The drive motor of a film carriage stands up through a round opening, 104 mm across, in the carriage's sheet-steel lid, and needs a cap that is welded on the lid and keeps hands and dust away. From the opening's centre on the lid's top face, the motor's axis is 7 mm to the rear and 14 mm to the left; it is 70 mm across and its end stands 62.5 mm above the lid. The cap must not touch it, even when the carriage shakes. People see and touch the cap daily. Only 200 are wanted each year, by a shop that can't pay for drawing or spinning tools.

A round cap in one piece would have to be drawn or spun, and 200 a year don't pay for the tools. A strip, rolled and closed with a welded disc, would be round too and have less seam to grind, but it takes rolls, and a second piece to cut and fit. An octagon comes close to round and needs only a laser and a brake: one blank of 1.5 mm DC01 with eight flaps, each bent down by 90 degrees. The eight upright seams are welded and ground, so that no edge or gap is left for a hand.

It is 110 mm across flats, so its walls stand outside the 104 mm opening, on solid lid. Inside it measures 107 mm. The motor stands off centre, and toward the nearest wall it still has about 4 mm of air.

The height is 70 mm. Less the sheet, that leaves 68.5 mm inside and 6 mm above the motor. The bottom is open, with the flaps' ends in one plane, so that the cap stands flat on the lid for welding.

The model, in build123d:

```python
"""Motor dome. The origin is the middle of its top, above the opening's centre; the lid's top face lies at z = -70. +x is to the rear, +y to the right."""

import math
from build123d import *

def polar(radius, degrees, centre=(0, 0)):
    return centre[0] + radius * math.cos(math.radians(degrees)), centre[1] + radius * math.sin(math.radians(degrees))


def ring(radius, count, first=0, centre=(0, 0)):
    return [polar(radius, first + 360 * k / count, centre) for k in range(count)]


COVER_T = 1.5
DOME_W = 110
DOME_H = 70


def outline(corners, plane=Plane.XY):
    """A closed sketch through corners (x, y), or (x, y, radius) where they are rounded."""
    with BuildSketch(plane) as sketch:
        Polygon(*[c[:2] for c in corners], align=None)
        for c in corners:
            if len(c) > 2:
                fillet(sketch.vertices().sort_by_distance((c[0], c[1], 0))[0], c[2])
    return sketch.sketch


def span(xs, ys, radius=None):
    """The corners of a rectangle."""
    return [(xs[i], ys[j], radius)[:3 if radius else 2] for i, j in ((0, 0), (1, 0), (1, 1), (0, 1))]


def pad(corners, thickness, plane=Plane.XY, mode=Mode.ADD):
    extrude(outline(corners, plane), amount=thickness, dir=plane.z_dir, mode=mode)


def fold(plane, a, b, angle, thickness, radius):
    """Bends a sheet that lies on the plane along its edge a-b, toward +z if the angle is positive.
    Gives the plane of the wall beyond the bend, which lies left of a-b: x runs from a along the edge, y away from the bend."""
    start, along = plane.from_local_coords((*a, 0)), (plane.from_local_coords((*b, 0)) - plane.from_local_coords((*a, 0))).normalized()
    axis = Axis(start + plane.z_dir * (thickness + radius if angle > 0 else -radius), along if angle > 0 else -along)
    edge = Plane(start, along, along.cross(plane.z_dir))
    revolve(outline(span((0, math.dist(a, b)), (0, thickness)), edge), axis, abs(angle))
    return Plane(axis.position + (start - axis.position).rotate(Axis((0, 0, 0), axis.direction), abs(angle)), along,
                 plane.z_dir.rotate(Axis((0, 0, 0), axis.direction), abs(angle)))


def flange(plane, a, b, angle, length, thickness, radius, widen=(0, 0)):
    """A bend and the flat wall beyond it, which may widen toward its far edge."""
    wall, width = fold(plane, a, b, angle, thickness, radius), math.dist(a, b)
    pad([(0, 0), (width, 0), (width + widen[1], length), (-widen[0], length)], thickness, wall)
    return wall


def folded_lid(corners, depth):
    """A top at z = 0 with a wall bent down from every edge; corners are its outside, counter-clockwise."""
    # The upright seams are welded shut and ground; they are drawn open
    top, inner = Plane.XY.offset(-COVER_T), []
    for before, here, after in zip(corners[-1:] + corners, corners, corners[1:] + corners):
        ways = [(Vector(*q) - Vector(*here)).normalized() for q in (before, after)]
        corner = Vector(*here) + (ways[0] + ways[1]) * (2 * COVER_T / abs(ways[0].cross(ways[1]).Z))
        inner.append((corner.X, corner.Y))
    pad(inner, COVER_T, top)
    for a, b in zip(inner[1:] + inner, inner):
        flange(top, a, b, -90, depth - 2 * COVER_T, COVER_T, COVER_T)


with BuildPart() as dome:
    folded_lid(ring(DOME_W / 2 / math.cos(math.pi / 8), 8, 22.5), DOME_H)

result = dome.part
```
